- Joins a servo motor to the back of a robot's shoulder reducer and closes the reducer's grease room.
- Datum: the joint axis and the rear face of the reducer's flange, z toward the motor.
- Reducer: body 136 mm across stands 10 mm past the datum and carries an O-ring. Sixteen M6 screws on a 148 circle clamp flange and reducer together from the motor's side.
- Motor: face at z = 34, 80 square, pilot 70, four M6 screws on a 90 circle reaching 12 mm in; 3.1 kg, 7.2 N m peak.
- A 30 mm input shaft turns in a 47 × 7 lip seal.
- Grease is pumped in through an M6 nipple on the motor's side.
- Surrounding casting: a cradle 172 mm across.
- Made 1,000 times a year.

Pilot, seal seat and reducer bore must share one axis, so this is a turned part, in 6061-T6. The rim is 164 mm across and 20 thick. A 136 mm bore, 12 deep, takes the reducer's body with 2 mm to spare at the end. Its mouth has a 30° cone, 2.2 mm long, so that the O-ring isn't cut on entry.

A boss of 106 mm rises to the motor's face at 34. It stays 16 mm clear of the case screws' heads, which leaves room for a socket. The seal sits in a 47 mm seat behind the motor's pilot.

The motor's M6 threads are 14 mm deep and blind. Their drill points stop 4 mm above the grease room, so nothing leaks along the screws. The nipple goes through the remaining 8 mm of floor at 62 mm radius, between boss and screw heads. The flange is left bare.

CAD program (CadQuery, mm):

```python
"""Shoulder motor flange."""

from math import radians, tan
import cadquery as cq

LEAD = 0.5
PITCH = {3: 0.5, 4: 0.7, 5: 0.8, 6: 1, 8: 1.25, 10: 1.5, 12: 1, 25: 1.5}
TAP_DRILL = {3: 2.5, 4: 3.3, 5: 4.2, 6: 5, 8: 6.8, 10: 8.5, 12: 11, 25: 23.5}
CLEAR = {3: 3.4, 4: 4.5, 5: 5.5, 6: 6.6, 8: 9}
RING_LEAD = 2.2
CASE_LEAD = 1
BORE_LEAD_ANGLE = 30
SERVO_750 = dict(pilot=70, circle=90, screw=6)
SHOULDER_GEAR = dict(body=136, circle=148, screw=6, count=16)
CUP_D, CUP_T, CUP_H, CUP_BOSS = 164, 20, 34, 53


def flare(lead, angle=BORE_LEAD_ANGLE):
    """By how much a lead-in cone changes a radius."""
    return lead * tan(radians(angle))


def pilot_hole(screw, depth):
    """Diameter and full depth of the drill that goes ahead of a tap."""
    return TAP_DRILL[screw], depth + 2.5 * PITCH[screw]


def turned(profile):
    """A profile of (radius, height) revolved about the Z axis."""
    return cq.Workplane("XZ").polyline(profile).close().revolve(360, (0, 0, 0), (0, 1, 0))


def tapped(screw, depth):
    """A blind tapped hole with its drill point, with its mouth at the origin."""
    d, deep = pilot_hole(screw, depth)
    return turned([(0, 0), (screw / 2, 0), (screw / 2, -depth), (d / 2, -depth), (d / 2, -deep), (0, -deep - 0.3 * d)])


CUP_PROFILE = [
    (SHOULDER_GEAR["body"] / 2, RING_LEAD), (SHOULDER_GEAR["body"] / 2 + flare(RING_LEAD), 0),
    (CUP_D / 2 - LEAD, 0), (CUP_D / 2, LEAD),
    (CUP_D / 2, CUP_T - 1), (CUP_D / 2 - 1, CUP_T),
    (CUP_BOSS, CUP_T), (CUP_BOSS, CUP_H - 1), (CUP_BOSS - 1, CUP_H),
    (SERVO_750["pilot"] / 2 + LEAD, CUP_H), (SERVO_750["pilot"] / 2, CUP_H - LEAD), (SERVO_750["pilot"] / 2, CUP_H - 4),
    (23.5 + flare(CASE_LEAD), CUP_H - 4), (23.5, CUP_H - 4 - CASE_LEAD), (23.5, CUP_H - 16),
    (19, CUP_H - 16), (19, 12), (SHOULDER_GEAR["body"] / 2, 12),
]

case = (
    cq.Workplane("XY")
    .polarArray(SHOULDER_GEAR["circle"] / 2, 180 / SHOULDER_GEAR["count"], 360, SHOULDER_GEAR["count"])
    .circle(CLEAR[SHOULDER_GEAR["screw"]] / 2)
    .extrude(CUP_T)
)

motor_tap = tapped(SERVO_750["screw"], 14).val()
motor = (
    cq.Workplane("XY", origin=(0, 0, CUP_H))
    .polarArray(SERVO_750["circle"] / 2, 45, 360, 4)
    .eachpoint(lambda loc: motor_tap.moved(loc), useLocalCoordinates=True)
)

grease = cq.Workplane("XY", origin=(0, 0, 12)).center(-124 / 2, 0).circle(6 / 2).extrude(CUP_T - 12)

cup = turned(CUP_PROFILE).cut(case).cut(motor).cut(grease)

result = cup
```
